Design the tyre for the steered, driven front wheels of a robot lawn mower that climbs steep, wet banks and turns on the spot.
- The axle is 79 mm above the ground.
- Rim: a plain barrel, 136 mm across at its outer end and 135.2 at its open inner end, 38.5 mm long. A ring of 140 mm closes the outer end, so the tyre goes on from the inner end.
- Twelve ribs on the barrel, 4 mm wide at the ring, 3 mm at their inner end and 1 mm high, run from the ring and stop 6 mm short of the open end.
- Peak drive torque 6 N m, both ways; up to 209 N of weight on one wheel.
- Mud, sun, frost and hose water.
- 60,000 a year.

Grip on wet grass comes from edges that bite, so the tread has lugs 4.5 mm high, 5 mm wide at the tip and about 6 mm at the foot. Two rows of 14 are staggered by half a pitch. A lug then meets the ground about every 18 mm, which rolls more smoothly than paired lugs 35 mm apart. They drop 2.5 mm at the shoulders, so a wheel that twists on the spot doesn't dig in its edge.

The tyre is solid natural rubber, cured in a mould. It can't go flat, and under the lugs it is about 6.6 mm thick in the middle and 5.5 at the edges. Plain natural rubber cracks in sun and ozone, so the compound needs carbon black, an antiozonant and wax, as car tyres have.

Bonding alone would have to carry all the torque, so twelve grooves take the rim's ribs. At 6 N m each rib pushes with 6 / 0.068 / 12 = 7.4 N. The grooves stop short of the inner end like the ribs, and the plain band there closes the bond against water.

The model, in CadQuery:

```python
"""Front tyre. z runs outward along the axle; z = 0 is the outer face of the rim's ring, and the barrel's outer end is at z = -2.5."""

import math
import cadquery as cq

FRONT_R = 79
w = dict(tyre=FRONT_R, ring=70, width=41, lugs=14, lug=5)
LUG_H = 4.5
RING_T = 2.5
TYRE_KEYS, TYRE_KEY, TYRE_BOND = 12, (4, 1, 6), 0.05  # width and height of the barrel's ribs, and how far short of its mouth they end


def lean(height, angle):
    """How far a drafted wall moves over that height."""
    return abs(height) * math.tan(math.radians(angle))


def barrel_r(z):
    return w["ring"] - 2 - lean(z + RING_T, 0.6)


back, tread = -w["width"], w["tyre"] - LUG_H
middle = (back - RING_T) / 2


def lug_section(level, shift=0, inset=0):
    """A lug's outline with rounded outer corners, moved along x, its edges moved in by inset."""
    root, tip = tread - 3, w["tyre"]
    flank = math.atan2(1, tip - root)
    r = 1 - inset
    # centre of the upper corner's arc
    x = tip - 1 + shift
    y = w["lug"] / 2 - (1 - math.sin(flank)) / math.cos(flank)
    x_root = root + shift + inset
    y_root = y + (r - (x_root - x) * math.sin(flank)) / math.cos(flank)
    half = (math.pi / 2 - flank) / 2
    x_mid, y_mid = x + r * math.cos(half), y + r * math.sin(half)
    x_end, y_end = x + r * math.sin(flank), y + r * math.cos(flank)
    return (
        cq.Workplane("XY", origin=(0, 0, level))
        .moveTo(x_root, -y_root)
        .lineTo(x_end, -y_end)
        .threePointArc((x_mid, -y_mid), (x + r, -y))
        .lineTo(x + r, y)
        .threePointArc((x_mid, y_mid), (x_end, y_end))
        .lineTo(x_root, y_root)
        .close()
        .val()
    )


def key_section(z, taper, play):
    """A rib's outline at that height; with play, its groove's."""
    wide, high, _ = TYRE_KEY
    return (
        cq.Workplane("XY", origin=(0, 0, z))
        .moveTo(barrel_r(z) + (high + play - 1) / 2, 0)
        .rect(high + play + 1, wide + 2 * play - 2 * taper)
        .val()
    )


tyre = (
    cq.Workplane("XZ")
    .polyline([
        (barrel_r(-RING_T) + TYRE_BOND, -RING_T),
        (tread - 1.2, -RING_T),
        (tread, middle),
        (tread - 1.2, back),
        (barrel_r(back) + TYRE_BOND, back),
    ])
    .close()
    .revolve(360, (0, 0), (0, 1))
    .edges(cq.selectors.RadiusNthSelector(-2))
    .fillet(2)
)

for edge, way, start in ((-RING_T - 1, -1, 0), (back + 1, 1, 180 / w["lugs"])):
    lug = cq.Solid.makeLoft(
        [lug_section(middle), lug_section(edge + 3 * way, -0.3, 0.25), lug_section(edge, -2, 0.5)], True
    )
    tyre = tyre.union(cq.Workplane("XY").polarArray(0, start + 90, 360, w["lugs"]).eachpoint(lug))

# The grooves for the ribs on the barrel, which drive the tyre
groove = cq.Solid.makeLoft(
    [key_section(-RING_T, 0, TYRE_BOND), key_section(TYRE_KEY[2] - w["width"] - TYRE_BOND, 0.5, TYRE_BOND)], True
)
tyre = tyre.cut(cq.Workplane("XY").polarArray(0, 0, 360, TYRE_KEYS).eachpoint(groove))

result = tyre
```
